This jaw presses work against a fixed jaw face 63 mm wide and 32 mm high, with 9.8 kN up to 29 mm above the rails, and also holds 3 to 7 mm pins level or upright. Taking the clamping face, the rail tops and the centre plane as datums, it runs in a 16 mm slot between rails 18 mm thick, may be 43 mm long, and carries below it a keeper on two M6 screws, 10.75 and 30.75 mm behind the face, that reach 10.5 mm in; a lead screw pushes from behind, 15 mm up, with a tip 10.8 mm across and 21 mm long, and draws the jaw back by a ring groove (6.5 mm floor, 4.5 to 12.3 mm from the tip's end) through an M10 set screw, 25 mm long with a 7 x 5 mm dog. Faces must be hard and ground, in coolant and grit; 1,500 a year.

Hard ground faces on a tough core lead to 16MnCr5, milled from bar, carburized and ground. The jaw is 41.5 mm long. Its tongue is 0.015 mm narrower than the slot and 0.015 mm deeper than the rails are thick, so it slides with the keeper screwed tight. Slanted reliefs at the tongue's root let the wheel run out.

Two 90 degree grooves, 5.5 mm wide, suit the pins; the level one lies on the screw's axis, so it adds no tipping.

The screw's tip pushes on the flat floor of an 11.2 mm socket, 20 mm deep, with 0.4 mm of float so that it can't lift the jaw. The set screw enters from one side and tightens on a seat 8.65 mm from the axis. That leaves its dog 0.4 mm off the groove's floor without setting. A 7.2 mm hole backs the dog up to the socket. The M6 threads are 15 mm deep, so the screws can't bottom.

CAD program (FreeCAD, mm):

```python
"""Sliding jaw. Origin: the middle of the clamping face, at the level of the rails."""

import FreeCAD as App
import Part
from FreeCAD import Vector
from math import radians, tan

WIDTH = 63
HEIGHT = 65
JAW_H = 32
BED_H = HEIGHT - JAW_H
AXIS_UP = 15  # screw axis above the rails
CHAMFER, BREAK = 0.8, 0.5
SLOT_W = 16
CHANNEL_H = 15
CORNER_R = 0.5
SLIT_ANGLE = 45
RETAINER_THREAD = 10
RETAINER_PITCH = 1.5
RETAINER_CSK = 11
DOG_D = 7
DOG_L = 5
JAW_L = 41.5
SLIDE_PLAY = 0.015  # sideways and in lift; the tongue is ground to match its body
TONGUE_W, TONGUE_H = SLOT_W - SLIDE_PLAY, BED_H - CHANNEL_H + SLIDE_PLAY
VEE_W, VEE_R = 5.5, 1
RELIEF_W, RELIEF_DEPTH = 1.5, 1
SOCKET_D, SOCKET_DEPTH, SOCKET_CSK = 11.2, 20, 12  # takes the screw's tip
JAW_THREAD = 6
JAW_CORE = 5
JAW_CSK = 7
KEEPER_TAP, KEEPER_DRILL = 15, 17
DOG_HOLE = DOG_D + 0.2  # backs the dog up to the socket; the retainer enters from the far side
RUN_OUT_D, RUN_OUT_L = RETAINER_THREAD + 0.3, 5 * RETAINER_PITCH  # thread undercut DIN 76-C over the retainer's seat
KEEPER_SPACING = 20
GROOVE_D = 6.5
GROOVE_AT = 4.5
END_PLAY, DOG_GAP = 0.2, 0.4  # from the dog to the groove's flank and to its floor; a dog may be 0.3 over length
RETAINER_AT = JAW_L - SOCKET_DEPTH + GROOVE_AT + END_PLAY + DOG_D / 2
RETAINER_SEAT = GROOVE_D / 2 + DOG_GAP + DOG_L  # from the screw axis

X, Y, Z = Vector(1, 0, 0), Vector(0, 1, 0), Vector(0, 0, 1)


def polygon_face(points):
    return Part.Face(Part.makePolygon(points + points[:1]))


def drill_point(d, angle=140):
    return d / 2 / tan(radians(angle / 2))


def blind_hole(d, depth, core, core_depth, mouth):
    """A tapped or reamed hole down from z = 0, with a chamfered mouth; its core ends in the drill's point."""
    profile = [(0, 0), (0, -core_depth - drill_point(core)), (core / 2, -core_depth), (core / 2, -depth), (d / 2, -depth),
               (d / 2, (d - mouth) / 2), (mouth / 2, 0)]
    return polygon_face([Vector(x, 0, z) for x, z in profile]).revolve(Vector(0, 0, 0), Z, 360)


half = [
    (TONGUE_W / 2 - BREAK, -TONGUE_H),  # leads the tongue into the slot
    (TONGUE_W / 2, -TONGUE_H + BREAK),
    (TONGUE_W / 2, 0),
    (WIDTH / 2 - BREAK, 0),
    (WIDTH / 2, BREAK),
    (WIDTH / 2, JAW_H - CHAMFER),
    (WIDTH / 2 - CHAMFER, JAW_H),
]
outline = half + [(-y, z) for y, z in reversed(half)]
jaw = polygon_face([Vector(0, y, z) for y, z in outline]).extrude(X * JAW_L)

for way in (-1, 1):  # wheel reliefs at the tongue's root
    relief = Part.makeBox(JAW_L, RELIEF_W, 2 * RELIEF_DEPTH, Vector(0, -RELIEF_W / 2, -RELIEF_DEPTH))
    relief = relief.rotated(Vector(0, 0, 0), X, way * SLIT_ANGLE)
    jaw = jaw.cut(relief.translated(Vector(0, way * TONGUE_W / 2, 0)))

# level and upright 90 degree V-grooves
vee = polygon_face([
    Vector(0, -VEE_W / 2, -WIDTH),
    Vector(VEE_W / 2, 0, -WIDTH),
    Vector(0, VEE_W / 2, -WIDTH),
]).extrude(Z * 2 * WIDTH)
root = max(vee.Edges, key=lambda e: e.CenterOfMass.x)
vee = vee.makeFillet(VEE_R, [root])
jaw = jaw.cut(vee.rotated(Vector(0, 0, 0), X, 90).translated(Vector(0, 0, AXIS_UP)))
jaw = jaw.cut(vee)

# socket for the screw's tip, and holes for the retaining screw and the keeper
socket_mouth = Vector(JAW_L, 0, AXIS_UP)
socket = Part.makeCylinder(SOCKET_D / 2, SOCKET_DEPTH, socket_mouth, -X)
floor_edge = min(socket.Edges, key=lambda e: e.CenterOfMass.x)
jaw = jaw.cut(socket.makeFillet(CORNER_R, [floor_edge]))
jaw = jaw.cut(Part.makeCone(SOCKET_CSK / 2, SOCKET_D / 2, (SOCKET_CSK - SOCKET_D) / 2, socket_mouth, -X))

retainer_mouth = Vector(RETAINER_AT, WIDTH / 2, AXIS_UP)
jaw = jaw.cut(Part.makeCylinder(DOG_HOLE / 2, WIDTH / 2, retainer_mouth, -Y))
jaw = jaw.cut(Part.makeCylinder(RETAINER_THREAD / 2, WIDTH / 2 - RETAINER_SEAT, retainer_mouth, -Y))
jaw = jaw.cut(Part.makeCone(RETAINER_CSK / 2, RETAINER_THREAD / 2, (RETAINER_CSK - RETAINER_THREAD) / 2, retainer_mouth, -Y))
run_out = Part.makeCylinder(RUN_OUT_D / 2, RUN_OUT_L, Vector(RETAINER_AT, RETAINER_SEAT, AXIS_UP), Y)
jaw = jaw.cut(run_out)

keeper_hole = blind_hole(JAW_THREAD, KEEPER_TAP, JAW_CORE, KEEPER_DRILL, JAW_CSK)
keeper_hole = keeper_hole.rotated(Vector(0, 0, 0), X, 180)
for way in (-1, 1):
    jaw = jaw.cut(keeper_hole.translated(Vector(JAW_L / 2 + way * KEEPER_SPACING / 2, 0, -TONGUE_H)))

result = jaw.removeSplitter()
Part.show(result)
```
